- Upper cover of a micro servo; it also carries the servo on its bracket. Origin: body centre, z from the underside.
- Body below: 24 × 12 mm, 1 mm corners, ends at z 17.8, with a 0.9 mm high spigot set 0.95 mm in and cut back to 1.45 mm from the axis of each corner screw.
- Bracket: two bars 24.5 mm apart, tops at z 21.3, M2 screws on 30 × 7.5 mm. Length limit 40 mm, width 12.5 mm.
- Output bearing Ø8 × 2.5 at x −6.5, underside z 27.2; up to 150 N sideways in a stall at 0.3 N m. Shaft Ø5.
- Gear pins: Ø1.5 at x −0.95, top z 29.9; Ø1 at (3.01, 1.68), top z 27.2. Centres within 0.03 mm.
- Gears up to Ø6.84 end at z 27.0 on the first pin and 24.2 on the second. The Ø8.5 output wheel ends at z 26.8.
- Four 1.4 mm tapping screws at (±10.6, ±4.6) come from below, tips at z 22.5.
- The output arm's hub, Ø7.8, turns from z 30.9 up.
- A type label, 5.8 × 10 mm and 0.1 mm thick, is glued on top.
- Dry, −10 to 45 °C; 10,000 yearly.

This cover has thin walls, ears and a loaded bearing seat, so it is moulded in glass-filled PA6 for stiffness. It parts under the ears and has 0.6 degrees of draft. Moulding alone won't hold the pin centres to 0.03 mm, so the bearing seat and both pin seats are milled afterwards from one zero.

The bearing is pressed from below into a 7.97 mm seat, against a 0.7 mm lip. In a stall at 0.3 N m it presses on the seat with up to 150 N / (8 × 2.5 mm) = 7.5 MPa. The turret round it is 11.2 mm across and cut flush with the end wall.

The long gear pin's seat ends at z 30.1, only 0.3 mm under the turret's top. A small pip raises that cover to 0.7 mm. The second pin gets a boss that hangs down to z 24.4, 0.2 mm above its gear.

The ears are 2.7 mm thick, with four 2.3 mm holes and an open slot at each end. The tapping screws hold in 4.7 mm of the corner posts.

CAD program (FreeCAD, mm):

```python
"""Top case."""

import FreeCAD as App
import Part
from FreeCAD import Vector
from math import atan2, cos, degrees, radians, sin, sqrt, tan

CASE_L, CASE_W, CASE_R = 24.0, 12.0, 1.0
DECK_Z = 17.8
ROOF_Z = 28.8
TURRET_Z = 30.4
DRAFT, EDGE_R, LEAD_IN = 0.6, 0.2, 0.3
POST_R = 1.4
ROOM_R = 0.45
ROOT_R = 0.3
SCREW_X, SCREW_Y = 10.6, 4.6
SCREW_PILOT_D = 1.25
SCREW_PILOT_DEPTH = 8.0
CORNERS = [(i * SCREW_X, j * SCREW_Y) for i, j in ((-1, -1), (1, -1), (1, 1), (-1, 1))]
EAR_Z, EAR_T, EAR_L = 21.3, 2.7, 35.4
EAR_HOLE_D, EAR_PITCH_X, EAR_PITCH_Y, EAR_SLOT_W, EAR_SLOT_X = 2.3, 30.0, 7.5, 2.4, 14.0
NOSE_RAMP, NOSE_DROP, TAIL_RAMP, TAIL_DROP = 2.8, 1.2, 8.4, 1.5
PLATFORM_END, PLATFORM_W, PLATFORM_R, PLATFORM_TAPER = 10.8, 11.5, 0.9, 10
CREASE_R, BLEND_R = 3.0, 0.1
TURRET_D, LOBE_D, PIP_D, PIP_H = 11.2, 6.3, 2.6, 0.4
RECESS_X, RECESS_L, RECESS_W, RECESS_DEPTH = 5.7, 6.1, 10.3, 0.2
BAND_L, BAND_W, BAND_H, BAND_DEPTH = 19.6, 6.6, 0.9, 0.1
TOP_WALL, CEILING_Z, GEAR_ROOM_D, SHAFT_HOLE_D, AXLE_BOSS_D = 0.9, 27.8, 9.4, 6.3, 2.8
SEAT_PAD_Z, AXLE_PAD_D = 27.2, 4.0
GEAR_FLOOR_Z = 17.6
STAGES = ((0.2, 9, 26, 0.8), (0.2, 10, 33, 1.0), (0.2, 12, 31, 1.4), (0.2, 10, 33, 2.0), (0.3, 10, 27, 2.6))
WHEEL_GAP, END_PLAY, SMALL_LEAD_IN = 0.3, 0.2, 0.1
SHIM_T = 0.2
OUTPUT_X = -6.5
AXLE_B_ANGLE = 23
AXLE_A_D, AXLE_A_L, AXLE_A_Z = 1.5, 13.5, 16.4
AXLE_B_D, AXLE_B_L, AXLE_B_Z = 1.0, 11.0, 16.2
CENTRES = [module * (pinion + wheel) / 2 for module, pinion, wheel, _ in STAGES]
OUTPUT = (OUTPUT_X, 0)
AXLE_A = (OUTPUT_X + CENTRES[4], 0)
AXLE_B = (AXLE_A[0] + CENTRES[3] * cos(radians(AXLE_B_ANGLE)), CENTRES[3] * sin(radians(AXLE_B_ANGLE)))
WHEEL_W = {n + 1: stage[3] for n, stage in enumerate(STAGES)}
WHEEL_Z = {n: GEAR_FLOOR_Z + SHIM_T + sum(WHEEL_W[k] + WHEEL_GAP for k in range(1, n)) for n in WHEEL_W}
GEAR_TOP = {1: WHEEL_Z[3], 2: WHEEL_Z[4], 3: WHEEL_Z[5], 4: SEAT_PAD_Z - END_PLAY}
AXLE_BOSS_Z = GEAR_TOP[3] + END_PLAY
UPPER_SEATS = ((AXLE_A, AXLE_A_D, SEAT_PAD_Z, AXLE_A_Z + AXLE_A_L + END_PLAY), (AXLE_B, AXLE_B_D, AXLE_BOSS_Z, AXLE_B_Z + AXLE_B_L + END_PLAY))
UPPER_BEARING, UPPER_BEARING_Z = (5.0, 8.0, 2.5), SEAT_PAD_Z  # MR85ZZ
BEARING_PRESS = 0.03
UPPER_SEAT_D = UPPER_BEARING[1] - BEARING_PRESS
UPPER_SEAT_TOP = UPPER_BEARING_Z + UPPER_BEARING[2]


def on_arc(x, y, r, angle, z):
    return Vector(x + r * cos(radians(angle)), y + r * sin(radians(angle)), z)


def drafted(outline, start, end, angle=DRAFT):
    """The outline drawn from one height to another, narrowing on its way by the draft.

    An outline is a counterclockwise list of arcs (x, y, radius, from, to), joined by tangent lines.
    The angles are those of the outward normal; a hollow arc has a negative radius.
    """
    inset = abs(end - start) * tan(radians(angle))
    faces, foot, head = [], [], []
    for (x, y, r, a, b), (x2, y2, r2, a2, _) in zip(outline, outline[1:] + outline[:1]):
        side = Part.makeLine(on_arc(x, y, r, min(a, b), start), on_arc(x, y, r - inset, min(a, b), end))
        faces.append(side.revolve(Vector(x, y, 0), Vector(0, 0, 1), abs(b - a)))
        for rim, radius, z in ((foot, r, start), (head, r - inset, end)):
            rim.append(Part.Arc(*[on_arc(x, y, radius, t, z) for t in (a, (a + b) / 2, b)]).toShape())
        p, q = on_arc(x, y, r, b, start), on_arc(x2, y2, r2, a2, start)
        if (q - p).Length > 1e-6:
            p_end, q_end = on_arc(x, y, r - inset, b, end), on_arc(x2, y2, r2 - inset, a2, end)
            faces.append(Part.Face(Part.makePolygon([p, q, q_end, p_end, p])))
            foot.append(Part.makeLine(p, q))
            head.append(Part.makeLine(p_end, q_end))
    faces += [Part.Face(Part.Wire(foot)), Part.Face(Part.Wire(head))]
    return Part.makeSolid(Part.makeShell(faces))


def drafted_disc(diameter, place, start, end):
    height = abs(end - start)
    way = Vector(0, 0, 1 if end > start else -1)
    return Part.makeCone(diameter / 2, diameter / 2 - height * tan(radians(DRAFT)), height, Vector(*place, start), way)


def cylinder(diameter, place, start, end):
    return Part.makeCylinder(diameter / 2, end - start, Vector(*place, start))


def box(length, width, height, z, x=0.0):
    """A box centred on (x, 0) that stands on height z."""
    return Part.makeBox(length, width, height, Vector(x - length / 2, -width / 2, z))


def edges_at(shape, z):
    return [e for e in shape.Edges if abs(e.CenterOfMass.z - z) < 0.001]


def mouth(diameter, place, z, size=LEAD_IN):
    """The lead-in of a bore that opens downward at height z."""
    return Part.makeCone(diameter / 2 + size, diameter / 2, size, Vector(*place, z))


def both_halves(half):
    """The outline whose second half is the first one turned by 180 degrees."""
    return half + [(-x, -y, r, a + 180, b + 180) for x, y, r, a, b in half]


def rounded_rectangle(length, width, r, x=0.0):
    i, j = length / 2 - r, width / 2 - r
    return [(x + i, j, r, 0, 90), (x - i, j, r, 90, 180), (x - i, -j, r, 180, 270), (x + i, -j, r, 270, 360)]


def case_outline():
    return rounded_rectangle(CASE_L, CASE_W, CASE_R)


def room_outline(wall):
    """What lies inside the walls and between the four screw posts."""
    end_x, end_y = CASE_L / 2 - wall - ROOM_R, SCREW_Y - POST_R - ROOM_R
    side_x, side_y = SCREW_X - POST_R - ROOM_R, CASE_W / 2 - wall - ROOM_R
    return both_halves([
        (end_x, end_y, ROOM_R, 0, 90),
        (SCREW_X, SCREW_Y, -POST_R, 90, 0),
        (side_x, side_y, ROOM_R, 0, 90),
        (-side_x, side_y, ROOM_R, 90, 180),
        (-SCREW_X, SCREW_Y, -POST_R, 180, 90),
        (-end_x, end_y, ROOM_R, 90, 180),
    ])


def turret_outline(flat_x):
    """The discs over the output and axle A, cut off at flat_x, with all corners rounded."""
    r, lobe_r, corner = TURRET_D / 2, LOBE_D / 2, 2 * CASE_R
    # Hollow corners between the two discs
    pitch = AXLE_A[0] - OUTPUT_X
    dx = ((r + corner) ** 2 - (lobe_r + corner) ** 2 + pitch ** 2) / (2 * pitch)
    neck_x, neck_y = OUTPUT_X + dx, sqrt((r + corner) ** 2 - dx ** 2)
    lobe_angle = degrees(atan2(neck_y, neck_x - AXLE_A[0]))
    neck_angle = degrees(atan2(neck_y, dx))
    # Corners at the flat
    flat_dx = flat_x + corner - OUTPUT_X
    flat_y = sqrt((r - corner) ** 2 - flat_dx ** 2)
    flat_angle = degrees(atan2(flat_y, flat_dx))
    return [
        (*AXLE_A, lobe_r, -lobe_angle, lobe_angle),
        (neck_x, neck_y, -corner, lobe_angle, neck_angle),
        (*OUTPUT, r, neck_angle, flat_angle),
        (flat_x + corner, flat_y, corner, flat_angle, 180),
        (flat_x + corner, -flat_y, corner, 180, 360 - flat_angle),
        (*OUTPUT, r, 360 - flat_angle, 360 - neck_angle),
        (neck_x, -neck_y, -corner, 360 - neck_angle, 360 - lobe_angle),
    ]


def roof_block():
    """All that lies under the roof, which falls toward both ends; it reaches beyond the case all round."""
    nose, tail = -CASE_L / 2, CASE_L / 2
    side = [(nose - NOSE_RAMP, EAR_Z), (tail + TAIL_RAMP, EAR_Z), (tail + TAIL_RAMP, ROOF_Z - 2 * TAIL_DROP), (tail - TAIL_RAMP, ROOF_Z),
            (nose + NOSE_RAMP, ROOF_Z), (nose - NOSE_RAMP, ROOF_Z - 2 * NOSE_DROP)]
    points = [Vector(x, -CASE_W, z) for x, z in side]
    block = Part.Face(Part.makePolygon(points + points[:1])).extrude(Vector(0, 2 * CASE_W, 0))
    return block.makeFillet(CREASE_R, [e for e in edges_at(block, ROOF_Z) if abs(e.CenterOfMass.y) < 0.01])


def top_case_body():
    """The moulding before its three seats."""
    roof, lean = roof_block(), tan(radians(DRAFT))
    # Hood
    hood = drafted(case_outline(), EAR_Z, TURRET_Z).common(roof).removeSplitter()
    rim = [e for e in hood.Edges if e.BoundBox.ZMin > EAR_Z + EAR_T]
    hood = hood.makeFillet(EDGE_R, [e for e in rim if abs(e.CenterOfMass.y) > CASE_R or abs(e.CenterOfMass.x) > SCREW_X])
    # Level platform for the label, with sloping sides
    foot = rounded_rectangle(PLATFORM_END, PLATFORM_W, PLATFORM_R, PLATFORM_END / 2)
    platform = drafted(foot, ROOF_Z - TAIL_DROP, ROOF_Z, PLATFORM_TAPER)
    platform = platform.makeFillet(EDGE_R, edges_at(platform, ROOF_Z))
    # Turret over the output bearing, flattened flush with the end wall, with its lobe and pip over axle A
    turret_foot = ROOF_Z - 2 * NOSE_DROP
    plan = turret_outline(-CASE_L / 2 + (turret_foot - EAR_Z) * lean)
    turret = drafted(plan, turret_foot, TURRET_Z)
    turret = turret.makeFillet(EDGE_R, edges_at(turret, TURRET_Z))
    pip = cylinder(PIP_D, AXLE_A, TURRET_Z, TURRET_Z + PIP_H)
    pip = pip.makeFillet(EDGE_R / 2, edges_at(pip, TURRET_Z + PIP_H))
    turret = turret.fuse(pip).removeSplitter()
    # Blend round the turret's foot, which runs out at the roof's rim
    turret_blend = roof.fuse(turret).removeSplitter()
    turret_blend = turret_blend.makeFillet(BLEND_R, [
        e for e in turret_blend.Edges
        if all(abs(v.Y) < CASE_W - 0.1 and v.Z < ROOF_Z + EDGE_R for v in e.Vertexes)])
    inside_rim = rounded_rectangle(CASE_L - 3 * EDGE_R, CASE_W - 3 * EDGE_R, 2 * CASE_R)
    turret_blend = turret_blend.common(drafted(inside_rim, turret_foot, ROOF_Z + EDGE_R, 0))
    # Forked ears, their upper edges rounded and their roots blended into the hood
    tip_x, slot_r = EAR_L / 2 - CASE_R, EAR_SLOT_W / 2
    fork = both_halves([
        (tip_x, -CASE_W / 2 + CASE_R, CASE_R, -90, 0),
        (tip_x, -slot_r - CASE_R, CASE_R, 0, 90),
        (EAR_SLOT_X + slot_r, 0, -slot_r, 90, -90),
        (tip_x, slot_r + CASE_R, CASE_R, -90, 0),
        (tip_x, CASE_W / 2 - CASE_R, CASE_R, 0, 90),
    ])
    ears = drafted(fork, EAR_Z, EAR_Z + EAR_T)
    for i in (-1, 1):
        for j in (-1, 1):
            ears = ears.cut(cylinder(EAR_HOLE_D, (i * EAR_PITCH_X / 2, j * EAR_PITCH_Y / 2), EAR_Z - 1, EAR_Z + EAR_T + 1))
    ears = ears.makeFillet(BLEND_R, edges_at(ears, EAR_Z + EAR_T))
    ear_blend = drafted(case_outline(), EAR_Z, turret_foot)
    ear_blend = ear_blend.fuse(box(CASE_L + 2 * CASE_R, 2 * CASE_W, EAR_T, EAR_Z)).removeSplitter()
    ear_blend = ear_blend.makeFillet(BLEND_R, [
        e for e in edges_at(ear_blend, EAR_Z + EAR_T)
        if abs(e.CenterOfMass.x) < CASE_L / 2 and abs(e.CenterOfMass.y) < CASE_W / 2])
    ear_blend = ear_blend.common(box(EAR_L, CASE_W - 2 * EDGE_R, 2 * EAR_T, EAR_Z))
    # Shallow bands along the seam
    bands = box(BAND_L, CASE_W, BAND_H, DECK_Z).fuse(box(CASE_L, BAND_W, BAND_H, DECK_Z))
    bands = bands.cut(box(CASE_L - 2 * BAND_DEPTH, CASE_W - 2 * BAND_DEPTH, BAND_H, DECK_Z))
    # Gear room, whose ceiling slopes at the tail and steps down at the nose
    room = drafted(room_outline(TOP_WALL), DECK_Z, CEILING_Z)
    room = room.makeFillet(ROOT_R, edges_at(room, CEILING_Z))
    step = box(2 * NOSE_RAMP + TOP_WALL, CASE_W, TOP_WALL, CEILING_Z - TOP_WALL, -CASE_L / 2)
    room = room.cut(step.cut(cylinder(GEAR_ROOM_D, OUTPUT, CEILING_Z - TOP_WALL, CEILING_Z)))
    slope = [Vector(CASE_L / 2 - TAIL_RAMP, -CASE_W, CEILING_Z), Vector(CASE_L / 2, -CASE_W, CEILING_Z - TAIL_DROP),
             Vector(CASE_L / 2, -CASE_W, CEILING_Z)]
    room = room.cut(Part.Face(Part.makePolygon(slope + slope[:1])).extrude(Vector(0, 2 * CASE_W, 0)))
    room = room.cut(cylinder(TURRET_D, OUTPUT, SEAT_PAD_Z, CEILING_Z))
    room = room.cut(cylinder(AXLE_PAD_D, AXLE_A, SEAT_PAD_Z, CEILING_Z)).removeSplitter()

    case = hood
    for feature in (platform, turret, turret_blend, ears, ear_blend):
        case = case.fuse(feature).removeSplitter()
    case = case.fuse(drafted(case_outline(), EAR_Z, DECK_Z)).removeSplitter()
    case = case.cut(bands)
    case = case.cut(box(RECESS_L, RECESS_W, RECESS_DEPTH, ROOF_Z - RECESS_DEPTH, RECESS_X))
    # Gear room, with a pad round the bearing and axle A and a boss for axle B
    case = case.cut(room)
    case = case.fuse(drafted_disc(AXLE_BOSS_D, AXLE_B, CEILING_Z, AXLE_BOSS_Z)).removeSplitter()
    case = case.cut(cylinder(SHAFT_HOLE_D, OUTPUT, SEAT_PAD_Z, TURRET_Z))
    # Lead-ins of the seats
    case = case.cut(mouth(UPPER_SEAT_D, OUTPUT, SEAT_PAD_Z))
    for place, d, start, _ in UPPER_SEATS:
        case = case.cut(mouth(d, place, start, 2 * SMALL_LEAD_IN))
    # Pilots of the case screws
    for corner in CORNERS:
        case = case.cut(drafted_disc(SCREW_PILOT_D, corner, DECK_Z, DECK_Z + SCREW_PILOT_DEPTH))
    return case


case = top_case_body()
# Seats of the MR85ZZ bearing, as deep as it is wide, and of the two axles
for place, d, start, end in ((OUTPUT, UPPER_SEAT_D, SEAT_PAD_Z, UPPER_SEAT_TOP), *UPPER_SEATS):
    case = case.cut(cylinder(d, place, start, end))

result = case.removeSplitter()
Part.show(result)
```
